Job: hold the rear bearing of a wrist motor's shaft and carry the brake behind it. Datum: the four post faces in the housing, z rearward, x toward the housing's side outlet.

- Posts: M3, radius 29 mm, on the diagonals.
- Centring: the stator's 50.05 mm bore, whose rear mouth lies at z = −1. The windings end at z = −4.
- Bearing: 15 × 24 × 5 mm, from z = −1.5 to 3.5. It takes up to 200 N both ways along the shaft.
- Brake: 44 mm across, seated at z = 3.5, three M2.5 at radius 19 mm (60°, 180°, 300°). Its front plate overlaps the bearing's outer ring.
- Board stand: also at z = 3.5, bore 46.6 mm, M2.5 screws at x = ±24.7, y = ±10 mm.

The plate goes in from the rear through a 68.4 mm opening, flattened 28.8 mm from the axis at +x and 27.1 mm at ±y. Wires must pass beside it. We build 900 joints of this kind a year.

Bearing, brake and stand all have to share the stator's axis, so I turn their seats on one piece of 6061 and mill only the outline.

A register of 50.04 mm, 3 mm long, keeps 1 mm from the windings. It enters the stator's bore by 2 mm, 1.4 mm of that behind its chamfer. That is enough to centre the plate, as the post faces hold it square. The bearing sits in a 24.01 mm bore against a lip 1.5 mm thick. The brake closes the other side, so the thrust is held both ways without a circlip. At 200 N the lip sees 200 / (π × 24 × 1.5), under 2 MPa.

The flange outside is 3.5 mm thick, enough for the stand's M2.5 threads. The brake's threads lie further in, where the metal is 6.5 mm deep.

A small kerb, 1.5 mm high, does two jobs: the brake centres inside it and the stand outside.

The disc is 66 mm across with three flats, at 28 mm toward the outlet and 26.3 mm on both sides. That clears the opening and leaves the wires their way past.

The part in OpenSCAD (millimetres):

```openscad
/* Small bearing plate. Here z = 0 is the front mouth of the joint's housing; the brief's datum, the post faces, lies at z = 50.5 (pad_z). The axes point the same way. */

$fn = 96;
eps = 0.01;

BULKHEAD = 6;
BOND = 0.05;  // adhesive gap on a diameter
REGISTER = 0.01;  // play on a diameter that centres the gear or a bearing
POST_ANGLES = [45, 135, 225, 315];
KERB_W = 1.3;  // ring on the bearing plate that centres the brake and the carrier
KERB_H = 1.5;

gear_l = 23.5;
spline_z = 0;
bearing_d = 24;
bearing_w = 5;
stator = 50;
stack = 8;
coil = 4;
web = 3.5;
brake_d = 44;
post_r = 29;
plate_r = 33;
flat_x = 28;
flat_y = 26.3;
leg_y = 10;

// levels of the stack, from the output to the cap
seat_z = spline_z + gear_l;
stack_z = seat_z + BULKHEAD + 1 + coil;
plate_z = stack_z + stack + coil + 1;
pad_z = plate_z + 3;
brake_z = pad_z + web;
rear_z = brake_z - bearing_w;
kerb_r = brake_d / 2 + KERB_W;

CLEAR_3 = 3.4;

// The bearing's outer ring is caught between the plate's lip and the brake, and takes the gear's thrust both ways.
module bearing_plate_profile() {
    pilot = (stator + BOND - REGISTER) / 2;
    seat = bearing_d / 2 + 0.005;  // H7
    nest = brake_d / 2 + 0.05;
    top = brake_z + KERB_H;
    polygon([
        // outer side, upward
        [pilot - 0.6, plate_z],
        [pilot, plate_z + 0.6],
        [pilot, pad_z],
        [plate_r, pad_z],
        [plate_r, brake_z - 0.3],
        [plate_r - 0.3, brake_z],
        [kerb_r - REGISTER / 2, brake_z],
        [kerb_r - REGISTER / 2, top - 0.3],
        [kerb_r - 0.3, top],
        // inner side, downward
        [nest, top],
        [nest, brake_z],
        [seat + 0.4, brake_z],
        [seat, brake_z - 0.4],
        [seat, rear_z],
        [seat - 1.3, rear_z],
        [seat - 1.3, plate_z]
    ]);
}

module hole(r) {
    translate([0, 0, plate_z - eps])
        cylinder(r = r, h = brake_z - plate_z + 2 * eps);
}

module brake_holes() {
    for (a = [60, 180, 300])
        rotate(a) translate([brake_d / 2 - 3, 0, 0]) hole(1.25);
}

module carrier_holes() {
    for (x = [-1, 1], y = [-1, 1])
        translate([x * (flat_x - 3.3), y * leg_y, 0]) hole(1.25);
}

difference() {
    intersection() {
        rotate_extrude() bearing_plate_profile();
        translate([flat_x - 3 * plate_r, -flat_y, plate_z - 1])
            cube([3 * plate_r, 2 * flat_y, 12]);
    }
    for (a = POST_ANGLES)
        rotate(a) translate([post_r, 0, 0]) hole(CLEAR_3 / 2);
    brake_holes();
    carrier_holes();
}
```
